At the rear of each track of a duct crawler a free-running pulley of 34 teeth guides a section L timing belt, 24.6 to 26.2 mm wide, between two flanges, each held by six M5 screws on a 74 mm circle. From the belt's middle plane inward, a fixed 10 mm axle offers a washer 0.1 mm outside the plane and a shoulder 23 mm inside it, and a slider's face lies at 24 mm; beyond 19.5 mm the wheel is in a pocket with only 14 mm of free radius. The wheel carries 190 N, 150 N sideways at a tread radius of 62 mm and 470 N of belt pull, in dust and water, two screws 18.5 mm above and below the axle must be reachable through it with a 4 mm key, and 240 are needed a year.

The side force tips the wheel, so the bearings must stand far apart on a short axle. I put a sealed 10 × 22 × 6 bearing at each end of the hub, 16.9 mm apart between centres. The inner one sits in a boss 26 mm across and 9.5 mm long, which fits the pocket's 14 mm radius and stops 1 mm short of the slider.

The outer bearing then carries about 0.95 kN, against a static rating of 1.27. Its outer face lies 0.2 mm short of the washer, so clamping the axle never loads the balls.

The blank is turned from 6061-T6 with a press seat at each end and a 19 mm bore between, whose edges are the bearings' shoulders. Belt grooves and six windows are milled; the windows pass the key. The rim is 27 mm wide for the widest belt, and M5 threads enter the spokes from both faces.

CAD program (build123d, mm):

```python
"""Idler pulley."""

from functools import cache
from math import asin, cos, degrees, hypot, pi, radians, sin, tan
from build123d import *

BELT_PITCH = 9.525
CORD_DEPTH = 0.38
FLANK = 20
PULLEY_TEETH, PULLEY_W = 34, 27  # the belt is sold 24.6 to 26.2 wide, and ISO 5294 asks 26.7 between flanges
PITCH_R = PULLEY_TEETH * BELT_PITCH / (2 * pi)
PULLEY_R = PITCH_R - CORD_DEPTH
GROOVE_DEPTH, GROOVE_W, GROOVE_TIP_R = 2.9, 5.2, 0.8
GROOVE_ROOT_R = 1.55  # rounder than the standard's root
SPOKES = 6
HUB_L, HUB_R, DISH_FLOOR_R, DISH_R, DISH_ROOT, SPOKE_EDGE = 14, 13.5, 14.5, 32, 2.5, 1
WINDOW_R, WINDOW_OUTER_W, WINDOW_INNER_W, WINDOW_CORNER = 39.5, 26.5, 8, 3.2
FLANGE_SCREW_R = 37
FLANGE_THREAD = 10
CLOCK_D, CLOCK_L, CLOCK_AT = 4, 6, (0, -45)  # one reamed hole under the outer flange clocks the two halves of the grooves to each other
PRESS_SEAT = -0.012  # M7 in aluminium
IDLER_BEARING = (10, 22, 6)
IDLER_SUNK = 0.6
IDLER_BOSS_D, IDLER_BOSS_L, IDLER_BORE_D = 26, 9.5, 19  # the hub reaches into the slider's pocket
IDLER_SEAT_D = IDLER_BEARING[1] + PRESS_SEAT
PITCHES = {2: 0.4, 3: 0.5, 4: 0.7, 5: 0.8, 6: 1}
DOWN = (Align.CENTER, Align.CENTER, Align.MAX)


def drill_point(d):
    return d / 2 * tan(radians(20))


class Turned(BasePartObject):
    """A body of revolution about z, from its (diameter, z) corners."""

    def __init__(self, corners, mode=Mode.ADD):
        wire = Wire.make_polygon([(d / 2, 0, z) for d, z in corners])
        super().__init__(Solid.revolve(Face(wire), 360, Axis.Z), mode=mode)


class Bore(Turned):
    """A stepped hole from its (diameter, depth) steps, with a lead-in at its mouth and the drill's point at its end."""

    def __init__(self, *steps, lead=0, point=False):
        corners, top = [(0, 0)] + [(steps[0][0] + 2 * lead, 0)] * bool(lead), lead
        for d, depth in steps:
            corners, top = corners + [(d, -top), (d, -depth)], depth
        super().__init__(corners + [(0, -top - point * drill_point(steps[-1][0]))], mode=Mode.SUBTRACT)


def face_at(origin, outward, x_dir):
    return Plane(origin=origin, x_dir=x_dir, z_dir=outward)


def underside(z):
    return face_at((0, 0, z), (0, 0, -1), (1, 0, 0))


def rounded_outline(corners):
    """A face from (x, y, radius) corners."""
    with BuildSketch(mode=Mode.PRIVATE) as outline:
        Polygon(*[(x, y) for x, y, _ in corners], align=None)
        for x, y, r in corners:
            if r:
                fillet(outline.vertices().sort_by_distance((x, y, 0))[0], r)
    return outline.sketch


def polar(r, angle):
    return r * cos(radians(angle)), r * sin(radians(angle))


WINDOW_ANGLE = degrees(asin(WINDOW_OUTER_W / 2 / WINDOW_R))


def groove_corners(outside=0):
    """One pulley groove, on the +x axis; outside carries its flanks on past the rim."""
    lean, rim = tan(radians(FLANK)), (PULLEY_R ** 2 - GROOVE_W ** 2 / 4) ** 0.5
    root = GROOVE_W / 2 - (rim - PULLEY_R + GROOVE_DEPTH) * lean
    half = [(rim + outside, -GROOVE_W / 2 - outside * lean, 0), (PULLEY_R - GROOVE_DEPTH, -root, GROOVE_ROOT_R)]
    return half + [(x, -y, r) for x, y, r in reversed(half)]


@cache
def toothed_outline():
    with BuildSketch(mode=Mode.PRIVATE) as outline:
        Circle(PULLEY_R)
        with PolarLocations(0, PULLEY_TEETH):
            add(rounded_outline(groove_corners(1)[::-1]), mode=Mode.SUBTRACT)
        fillet([v for v in outline.vertices() if hypot(v.X, v.Y) > PULLEY_R - 0.01], GROOVE_TIP_R)
    return outline.sketch


def window_outline():
    """The opening between two spokes, on the +x axis."""
    with BuildSketch(mode=Mode.PRIVATE) as window:
        with BuildLine():
            Polyline(polar(WINDOW_R, WINDOW_ANGLE), (HUB_R, WINDOW_INNER_W / 2), (HUB_R, -WINDOW_INNER_W / 2), polar(WINDOW_R, -WINDOW_ANGLE))
            CenterArc((0, 0), WINDOW_R, -WINDOW_ANGLE, 2 * WINDOW_ANGLE)
        make_face()
        fillet(window.vertices(), WINDOW_CORNER)
    return window.sketch


def dish_section():
    """What is turned out of a pulley's outer side; x is the radius, y the height."""
    with BuildSketch(mode=Mode.PRIVATE) as dish:
        with BuildLine():
            Polyline((DISH_R, PULLEY_W), (0, PULLEY_W), (0, HUB_L), (DISH_FLOOR_R, HUB_L))
            TangentArc((DISH_R, PULLEY_W), (DISH_FLOOR_R, HUB_L), tangent=(-1, 0))
        make_face()
        fillet(dish.vertices().sort_by_distance((DISH_FLOOR_R, HUB_L, 0))[0], DISH_ROOT)
    return dish.sketch


@cache
def pulley_blank():
    """The wheel before its boss and bearing seats. z = 0 is the rim's inner face, 13.5 inside the belt's middle plane, and z runs outward; a spoke and a groove lie on +x."""
    with BuildPart(mode=Mode.PRIVATE) as pulley:
        extrude(toothed_outline(), PULLEY_W, dir=(0, 0, 1))
        revolve(Plane.XZ * dish_section(), Axis.Z, mode=Mode.SUBTRACT)
        with BuildSketch():
            with PolarLocations(0, SPOKES, 180 / SPOKES):
                add(window_outline())
        extrude(amount=PULLEY_W, mode=Mode.SUBTRACT)
        fillet([edge for edge in pulley.edges(Select.LAST) if min((edge @ 0).Z, (edge @ 1).Z) > HUB_L / 2], SPOKE_EDGE)
        with Locations((0, 0, PULLEY_W)), PolarLocations(FLANGE_SCREW_R, SPOKES):
            Bore((5, FLANGE_THREAD), (5 - PITCHES[5], PULLEY_W - FLANGE_THREAD), (5, PULLEY_W))
        with Locations((*CLOCK_AT, PULLEY_W)):
            Bore((CLOCK_D, CLOCK_L), (CLOCK_D - 0.2, CLOCK_L + 0.6), point=True)
    return pulley.part


with BuildPart() as pulley:
    add(pulley_blank())
    Cylinder(IDLER_BOSS_D / 2, IDLER_BOSS_L, align=DOWN)
    with Locations((0, 0, HUB_L)):
        Bore((IDLER_SEAT_D, IDLER_SUNK + IDLER_BEARING[2]), (IDLER_BORE_D, HUB_L + IDLER_BOSS_L), lead=0.3)
    with Locations(underside(-IDLER_BOSS_L)):
        Bore((IDLER_SEAT_D, IDLER_BEARING[2]), lead=0.3)

result = pulley.part
```
